On the output shaft of a gear reducer, something must keep a bronze wheel hub and a bearing cone apart. The hub's end face is 20 mm from the wheel's middle, and the cone's inner face belongs at 41. The shaft between them is 31.96 across. The hub's bore is chamfered out to 34, and its keyway, 10 wide, cuts through the end face out to 19.3 from the axis. The bearing's moving cage and rollers begin at about 42.

The piece turns with the shaft at 175 rpm, in oil, and passes on an end thrust of up to 2.5 kN. Its length places the bearing, so both ends must be parallel. One goes into each of 2,000 reducers a year.

A plain ring is enough: thrust is the only load, and it is small. I make it from mild steel tube, turned, parted and faced to length, with both faces parallel so that the cone sits square.

It is 21 long, from 20 to 41. The 32.2 bore slides over the 31.96 shaft with 0.24 to spare. The outside is 40, which stays clear of the cage and still leaves, inside its own 0.5 chamfers, a 2.5 mm wide ring on the bronze beyond the hub's chamfer. The hub's keyway takes about 25 mm² out of that ring and leaves about 262 mm², so 2.5 kN presses on it with about 9.5 MPa.

CAD program (OpenSCAD, mm):

```openscad
// Spacer, from its cone end at z = 0 to its hub end at z = 21; the wheel's middle is at z = 41.

$fn = 96;

cone_y = 41;  // from the wheel's middle to the cone's inner face
hub_w = 40;
spacer_d = 40;
spacer_bore = 32.2;
spacer_l = cone_y - hub_w / 2;
chamfer = 0.5;
eps = 0.01;

module spacer() {
    difference() {
        union() {
            cylinder(d1 = spacer_d - 2 * chamfer, d2 = spacer_d, h = chamfer);
            translate([0, 0, chamfer])
                cylinder(d = spacer_d, h = spacer_l - 2 * chamfer);
            translate([0, 0, spacer_l - chamfer])
                cylinder(d1 = spacer_d, d2 = spacer_d - 2 * chamfer, h = chamfer);
        }
        translate([0, 0, -eps])
            cylinder(d = spacer_bore, h = spacer_l + 2 * eps);
    }
}

spacer();
```
